Needed: 20 a year of the short structural link between a robot arm's first roll and bend joints, also used after that bend.

Take z as the bend's axis, with z = 0 at its seam, and x along the link.
- Bend actuator: a seat 74.5 mm across, from z = 2.5 to 13.
- Roll actuator: the same seat, its axis on x, its seam at x = 119, entering 2.5 to 13 mm from there.
- Each seat has six M3 radial threads, 7 mm from its seam. Cover rings need an 82 mm collar there.
- Inside, the bend unit is up to 56 mm across and 38 long, the roll unit 36 across and 26 long. Flat cables pass between them.
- The next link is the same shell turned over, and swings ±133° from straight. Near the bend's axis it lies below the seam, but its own roll socket reaches up to z = 42 and must clear this link's. Apart from the collar, stay clear of a 43 mm radius round the bend's axis below z = 11.
- Either joint can load the link with 30 N m.
- It hangs on an arm, so every gram counts. We can't lay up fibre laminate.

A light link wants a thin closed shell, and laminate is ruled out. Twenty a year suit investment casting in A356: it gives a 1.5 mm wall and a free shape, and only the two collars need machining.

Over the bend the shell is a dome up to z = 56, which clears the 38 mm actuator and leaves room for its cables. Outside the collar it stays above z = 11 as far as x = 46, then drops outside the neighbour's sweep to become a round socket at the roll. At the full 133° the two links' sockets lie only about 1 mm apart, so neither may grow wider there.

The waist at x = 46 is the weakest section, about 64 × 31 mm. Taken as a thin ellipse it has a section modulus near 1,800 mm³, so 30 N m gives about 17 MPa.

Casting alone won't fit an actuator. Both collars are faced, and bored to 74.55 mm. Their walls are 3.7 mm thick, so countersunk M3 heads sink below the 82 mm surface and the rings can slide over them.

The model, in FreeCAD:

```python
"""Shoulder shell."""

import math
import FreeCAD as App
import Part
from FreeCAD import Vector

CLEAR = 3.4
SINK = 6.8  # ISO 10642 heads
LEAD_IN = 0.5

SEAT = 74.5  # the diameter that the shells fit over
COLLAR = 82
SCREWS = 6
SHELL_STOP = 2.5
SEAT_END = 14
SCREW_ROW = 7
LINK_WALL, COLLAR_PLAY = 1.5, 0.05  # of the cast shells, and in their bored collars
SHOULDER_LINK = 119
SHOULDER_ROWS = [(0, 42, 11, 18, 56, 0.85, 0.56), (15, 40.5, 11, 18.5, 53.5, 0.85, 0.56), (32, 35, 11, 20, 46, 0.8, 0.58), (46, 32, 11, 22, 42, 0.7, 0.62), (60, 32, 3, 20, 41, 0.6, 0.6),
                 (75, 33.5, -20, 10, 41.5, 0.55, 0.56), (89, 38, -38, 2, 42, 0.55, 0.55), (100, 42, -42, 0, 42, 0.55, 0.55), (108, 42, -42, 0, 42, 0.55, 0.55)]
ORIGIN, Y_DIR, Z_DIR = Vector(0, 0, 0), Vector(0, 1, 0), Vector(0, 0, 1)


def spokes_of(count, d, z, start=0):
    """Places round a cylinder, pointing outward."""
    return [App.Placement(ORIGIN, App.Rotation(Z_DIR, start + 360 * k / count))
            * App.Placement(Vector(d / 2, 0, z), App.Rotation(Y_DIR, 90)) for k in range(count)]


def turned(points):
    """A solid turned round Z from an outline of (diameter, z)."""
    outline = [Vector(d / 2, 0, z) for d, z in points]
    return Part.Face(Part.makePolygon(outline + outline[:1])).revolve(ORIGIN, Z_DIR, 360)


def placed(shape, where, z=0, angle=15):
    """The shape at the height z in the frame where, with its seam turned by the angle."""
    place = where * App.Placement(Vector(0, 0, z), App.Rotation(Z_DIR, angle))
    return shape.transformed(place.toMatrix())


def eased(rows, count):
    """Rows at even steps, on curves that pass through the given rows and never overshoot them."""
    steps = [math.hypot(b[0] - a[0], 0.5 * (b[2] - a[2])) for a, b in zip(rows, rows[1:])]
    rates = [[(v - u) / h for u, v in zip(a, b)] for a, b, h in zip(rows, rows[1:], steps)]
    slopes = [[1] + [0] * 6, *([2 * p * q / (p + q) if p * q > 0 else 0 for p, q in zip(a, b)] for a, b in zip(rates, rates[1:])), rates[-1]]
    out = []
    for i in range(count):
        s, k = i * sum(steps) / (count - 1), 0
        while k < len(steps) - 1 and s > steps[k]:
            s, k = s - steps[k], k + 1
        t, h = s / steps[k], steps[k]
        out.append([(1 + 2 * t) * (1 - t) ** 2 * a + t * (1 - t) ** 2 * h * p + t * t * (3 - 2 * t) * b + t * t * (t - 1) * h * q
                    for a, b, p, q in zip(rows[k], rows[k + 1], slopes[k], slopes[k + 1])])
    return out


def quadrants(row, side):
    """The lower and the upper curve of one side of a section. A fullness of 0.55 gives an ellipse, 1 nearly a corner."""
    x, half, z0, mid, z1, under, over = row
    y = side * half
    edges = []
    for z, full in ((z0, under), (z1, over)):
        curve = Part.BezierCurve()
        curve.setPoles([Vector(x, 0, z), Vector(x, y * full, z), Vector(x, y, mid + (z - mid) * full), Vector(x, y, mid)])
        edges.append(curve.toShape())
    return edges


def spoon(rows, wall=0, count=18):
    """A smooth body along X through rows (x, half width, bottom, widest line, top, fullness below, fullness above).
    Its first section is swung round Z into a dome. With a wall: the room inside."""
    rows = eased(rows, count)
    if wall:
        near = [(rows[k - 1], rows[min(k + 1, count - 1)]) if k else None for k in range(count)]
        thick = [[wall * (math.hypot(1, (n[1][i] - n[0][i]) / (n[1][0] - n[0][0])) if n else 1) for i in range(5)] for n in near]
        rows = [(r[0], r[1] - t[1], r[2] + t[2], r[3], r[4] - t[4], *r[5:]) for r, t in zip(rows, thick)]
    sections = [Part.Wire(quadrants(r, 1) + quadrants(r, -1)[::-1]) for r in rows]
    shank = Part.makeLoft(sections, True, False, False, 8)
    dome = [curve.revolve(ORIGIN, Z_DIR, 180) for curve in quadrants(rows[0], 1)]
    skin = Part.makeCompound([f for f in shank.Faces if f.CenterOfMass.x > 0.5] + dome)
    skin.sewShape()
    body = Part.makeSolid(skin.Shells[0])
    if not body.isValid():
        body.fix(1e-6, 1e-6, 1e-3)
    return body


def radial_holes(where):
    """The countersunk holes for the radial screws of one collar."""
    wall = (COLLAR - SEAT) / 2
    sink = SINK + 0.32
    hole = turned([(0, 0.3), (sink, 0.3), (sink, 0), (CLEAR, (CLEAR - sink) / 2), (CLEAR, -wall - 0.3), (0, -wall - 0.3)])
    return [placed(hole, where * p, angle=40) for p in spokes_of(SCREWS, COLLAR, SCREW_ROW, 180 / SCREWS)]


COLLAR_END = SEAT_END + 2
BEND_END = App.Placement()
# The frame at the link's roll joint; its z points into the link.
ROLL_END = App.Placement(Vector(SHOULDER_LINK, 0, 0), App.Rotation(Y_DIR, -90))
LINK_ENDS = (BEND_END, ROLL_END)


def link_skin():
    """The outside of the link."""
    collar = Part.makeCylinder(COLLAR / 2, COLLAR_END - SHELL_STOP)
    return spoon(SHOULDER_ROWS).fuse([placed(collar, where, SHELL_STOP) for where in LINK_ENDS])


def link_room():
    """Its hollow. The collar at the roll tapers into the wall."""
    taper = turned([(0, 0), (SEAT + 12, 0), (SEAT + 12, SEAT_END + 5), (SEAT - 3, SEAT_END - 2.5), (0, SEAT_END - 2.5)])
    room = spoon(SHOULDER_ROWS, LINK_WALL).cut(placed(taper, ROLL_END))
    seat = Part.makeCylinder((SEAT + COLLAR_PLAY) / 2, 1.5 * COLLAR_END)
    return room.fuse([placed(seat, where, -COLLAR_END / 2) for where in LINK_ENDS])


shell = link_skin().cut(link_room())
bore = SEAT + COLLAR_PLAY
lead_in = Part.makeCone(bore / 2 + LEAD_IN + 1, bore / 2 - 1, LEAD_IN + 2)
for where in LINK_ENDS:
    shell = shell.cut(placed(lead_in, where, SHELL_STOP - 1))
    shell = shell.cut(radial_holes(where))

result = shell.removeSplitter()
Part.show(result)
```
